In a pneumatic gripper, a short link joins the piston rod's cross head to a swinging jaw.

- It turns on two hardened dowels, 3 m6, 6 mm apart between centres
- Both forks are 6.2 mm wide; the jaw's fork has a flat floor 2.8 mm from its pin
- It swings through 38° with every stroke, greased, in chips and coolant mist
- Pull up to 425 N when gripping; it also pushes when the jaws open
- Play at the pins shows at the fingertips, so wear must stay low
- Quantity: 3,000 a year

Stress is low here and wear is not, so I choose for hardness. Plate sold at 450 HB can still be milled and reamed, which saves heat treatment and the distortion that would spoil the eye spacing. Both eyes are reamed in one jig.

The link is 6 mm thick, which leaves 0.2 mm in the forks. Its ends are Ø5.2 and so pass the jaw fork's floor by 0.2 mm. The eyes are 3.03 mm, a running fit on the dowels. Beside an eye there remain 2.17 × 6 = 13 mm², so 425 N gives 33 MPa. The waist is 4 mm wide and, at 24 mm², stronger than that. All edges have 0.2 mm chamfers.

The model, in CadQuery:

```python
"""Link."""

import cadquery as cq

MOUTH = 0.2
EYE_D = 3.03
LINK_L, LINK_END_D, LINK_WAIST, LINK_W = 6, 5.2, 4, 6


def link_outline():
    """A bone: two round ends, and a waist of one arc that touches both."""
    r, half, waist = LINK_END_D / 2, LINK_L / 2, LINK_WAIST / 2
    waist_r = (half**2 + waist**2 - r**2) / (2 * (r - waist))
    f = r / (r + waist_r)
    x, y = f * (waist + waist_r), f * half
    return (
        cq.Workplane("XY")
        .moveTo(-x, y)
        .threePointArc((0, -r), (x, y))
        .threePointArc((waist, half), (x, LINK_L - y))
        .threePointArc((0, LINK_L + r), (-x, LINK_L - y))
        .threePointArc((-waist, half), (-x, y))
        .close()
    )


link = (
    link_outline()
    .pushPoints([(0, 0), (0, LINK_L)])
    .circle(EYE_D / 2)
    .extrude(LINK_W / 2, both=True)
    .faces("|Z")
    .edges()
    .chamfer(MOUTH)
)

result = link
```
